Torque has to get from a gear reducer to a wheel that runs on its own bearings, without the two sets of bearings forcing each other. Your part makes that link. Zero is the wheel's outer face; inboard is negative.

The reducer's shaft is 20 mm thick, from a shoulder at −65 to its end at −25, with a 6 × 6 × 36 key and an M6 thread in the end. It lies inside a fixed tube of 36 mm bore. The wheel has six 8 mm pins on a 100 mm circle, standing out to +8. Soft bushes grip the pins; they are 14 mm outside, with a collar that fills the first 1 mm. The pins' circle and yours may differ by about a tenth of a millimetre. A frame tube begins at +22.

Peak torque is 64 N m, in both directions, indoors. We build 240 a year.

The shaft ends deep inside the tube and the pins are outside, so the part is a disc with a long boss. Both are turned from one bar of C45, and the keyway is cut afterwards.

The boss is 34 mm thick, which leaves 1 mm in the tube, and 66 mm long, so it reaches the shaft's shoulder. A 27 mm well from outside takes the end screw and a washer. Its floor lies 2 mm beyond the shaft's end, so the screw clamps the boss against the shoulder and not the washer against the shaft. The thinnest section is round this well, where 64 N m gives 14 MPa of shear. The key carries the torque.

The disc is 7 mm thick, so its outer face is level with the pins' ends. Its six holes are 14.25 mm: the 0.25 mm of play takes up the scatter of the two circles, at the price of a little backlash.

CAD program (CadQuery, mm):

```python
"""Drive flange. z points outboard from the disc's inner face, which lies 1 mm outside the wheel's outer face."""

import cadquery as cq

WHEEL_W = 50
TRACK = 616
ARM_X = 260
AXLE_D = 20
AXLE_L = 40
OUTPUT_SHOULDER = 8
DRIVE_FLANGE = (124, 7)
DRIVE_CIRCLE = 100
DRIVE_BUSH = (14, 18)
DRIVE_GAP = 1
DRIVE_HOLE = DRIVE_BUSH[0] + 0.25
DRIVE_BOSS, DRIVE_WELL = (34, (TRACK + WHEEL_W) / 2 + DRIVE_GAP - ARM_X - OUTPUT_SHOULDER), 27
KEYWAYS = {20: (6, 12.8), 14: (5, 9.3)}  # DIN 6885: width, and the hub's groove from the axis


def turn(outline):
    """Revolves an outline of (diameter, z) about z."""
    return cq.Workplane("XZ").polyline([(d / 2, z) for d, z in outline]).close().revolve(360, (0, 0), (0, 1))


def keyway(shaft, z0, z1):
    width, to = KEYWAYS[shaft]
    return cq.Workplane("XY", origin=(0, 0, z0)).box(to, width, z1 - z0, centered=(False, True, False))


WELL_Z = AXLE_L + 2 - DRIVE_BOSS[1]  # the shaft ends short of the washer, so its screw draws the boss against the shaft's shoulder
FLANGE_OUTSIDE = [(DRIVE_BOSS[0] - 2, -DRIVE_BOSS[1]), (DRIVE_BOSS[0], 1 - DRIVE_BOSS[1]), (DRIVE_BOSS[0], 0), (DRIVE_FLANGE[0], 0), DRIVE_FLANGE]
FLANGE_WELL = [(DRIVE_WELL + 1, DRIVE_FLANGE[1]), (DRIVE_WELL, DRIVE_FLANGE[1] - 0.5), (DRIVE_WELL, WELL_Z), (AXLE_D, WELL_Z)]
FLANGE_LEAD_IN = [(AXLE_D, 0.5 - DRIVE_BOSS[1]), (AXLE_D + 1, -DRIVE_BOSS[1])]

result = (
    turn(FLANGE_OUTSIDE + FLANGE_WELL + FLANGE_LEAD_IN)
    .cut(keyway(AXLE_D, -DRIVE_BOSS[1], WELL_Z))
    .faces(">Z")
    .workplane(origin=(0, 0, 0))
    .polarArray(DRIVE_CIRCLE / 2, 30, 360, 6)
    .hole(DRIVE_HOLE)
)
```
